At up to 5,500 rpm and 4.1 Nm, this part bends a flexible ball bearing oval to drive a strain wave gear: the bearing is 9 mm wide with a round 45.2 mm bore and a 1.5 mm inner ring, and must be spread 0.25 mm a side on one axis and let in as much on the other. Zero is the ball plane; at 5.4 mm on the output side lies a coupling disc with two opposite lugs, 7.96 wide and 2.8 high, between 17.5 and 21 mm from the axis, and at 4 mm on the motor side a 32 mm washer holds the part on a 25 mm hub, on which it must float 0.3 mm sideways. The bearing pushes toward the disc, the maker can grind only round surfaces, and 6,000 are needed a year.

The half axes are 22.85 and 22.33 mm. The short one is 0.02 under the bearing's own oval, which leaves a gap for retaining compound.

An oval can't be ground here, but eccentric arcs can. So the part is turned from tempered 42CrMo4 bar, and its two lobes are ground to 35° each side of the long axis. They alone shape the bearing. The flanks are milled 0 to 0.04 mm low, so they never lift it.

A round bearing must start straight, so the motor end has a 30° cone with a 44.3 mm nose, smaller than the short axis. The bearing stops on a 47.5 mm shoulder that touches only its inner ring. A groove in front of the shoulder catches wiped compound.

The 26 mm bore gives 0.5 mm of float. Slots for the lugs, 8 wide and 3.2 deep, lie on the short axis, where the bearing is unloaded. The motor face has the same pair.

The part in build123d (millimetres):

```python
"""Cam."""

import math
from build123d import *

BREAK = 0.3  # small chamfer
WAVE = 0.25  # in the ball plane, the cam lifts the bearing by this on its long axis, and lets it in by as much on its short one
CUP_BORE_D = 61.3  # H7, bore of the gear's toothed cup, which the flexible bearing sits in and bends
BEARING_BORE_D, BEARING_W = 45.2, 9
BEARING_PCD = (BEARING_BORE_D + CUP_BORE_D) / 2
CAM_BORE_D = 26
CAM_PLAY = 0.02  # bond gap: the bearing springs onto the long axis, and retaining compound fills the rest
CAM_LONG, CAM_SHORT = BEARING_BORE_D / 2 + WAVE, BEARING_BORE_D / 2 - WAVE - CAM_PLAY  # half axes
CAM_SHOULDER_D, CAM_SHOULDER_T = 47.5, 0.9  # seats the bearing's inner ring in the ball plane, and takes its thrust toward the coupling disc
CAM_T = BEARING_W + CAM_SHOULDER_T
CAM_NOSE_D, CAM_NOSE_ANGLE = 44.3, 30  # a round cone, on which the round bearing starts straight and is spread oval
CAM_RELIEF_W = 0.8  # as deep as the nose; the wheel runs out in it, and it takes the compound that the ring wipes along
CAM_SEAT_D, CAM_SEAT_DEPTH = 33, 0.5
SLOT_W, SLOT_DEPTH, SLOT_FROM, SLOT_CORNER_R = 8, 3.2, 16, 2.2  # on the short axis, where the bearing is unloaded


def half_section(*corners):
    """The half section of a round piece, from its corners as (diameter, height)."""
    with BuildSketch(Plane.XZ) as sketch:
        with BuildLine():
            Polyline(*[(d / 2, z) for d, z in corners], close=True)
        make_face()
    return sketch.sketch


def rims(piece, *corners):
    """The round edges of a piece at these (diameter, height)."""
    rounds = piece.edges().filter_by(GeomType.CIRCLE)
    return [e for e in rounds if any(math.hypot(2 * e.radius - d, e.arc_center.Z - z) < 0.001 for d, z in corners)]


def slot_pair(width, start, end, corner_r, turn, plane):
    """Two opposite slots or lugs of the coupling."""
    with BuildSketch(plane) as sketch:
        with PolarLocations((start + end) / 2, 2, turn):
            RectangleRounded(end - start, width, corner_r)
    return sketch.sketch


top, shoulder = BEARING_W / 2, -BEARING_W / 2
back, nose_l = top - CAM_T, (CAM_SHOULDER_D - CAM_NOSE_D) / 2 / math.tan(math.radians(CAM_NOSE_ANGLE))
with BuildPart() as cam:
    revolve(half_section(
        (CAM_BORE_D, back), (CAM_SHOULDER_D, back), (CAM_SHOULDER_D, shoulder), (CAM_NOSE_D, shoulder), (CAM_NOSE_D, shoulder + CAM_RELIEF_W),
        (CAM_SHOULDER_D, shoulder + CAM_RELIEF_W), (CAM_SHOULDER_D, top - nose_l), (CAM_NOSE_D, top),
        (CAM_SEAT_D, top), (CAM_SEAT_D, top - CAM_SEAT_DEPTH), (CAM_BORE_D, top - CAM_SEAT_DEPTH)), Axis.Z)
    chamfer(rims(cam, (CAM_SHOULDER_D, back), (CAM_BORE_D, back), (CAM_BORE_D, top - CAM_SEAT_DEPTH)), BREAK)
    with BuildSketch(Plane.XY.offset(shoulder)):
        Circle(CAM_SHOULDER_D)
        Ellipse(CAM_LONG, CAM_SHORT, mode=Mode.SUBTRACT)  # ground on the lobes, which alone shape the bearing; the flanks, which lie in the compound, are milled true to them and never proud
    extrude(amount=BEARING_W, mode=Mode.SUBTRACT)
    for z, side in ((top, 1), (back, -1)):
        face = Plane((0, 0, z), x_dir=(1, 0, 0), z_dir=(0, 0, side))
        extrude(slot_pair(SLOT_W, SLOT_FROM, BEARING_PCD / 2, SLOT_CORNER_R, 90, face), -SLOT_DEPTH, mode=Mode.SUBTRACT)

result = cam.part
```
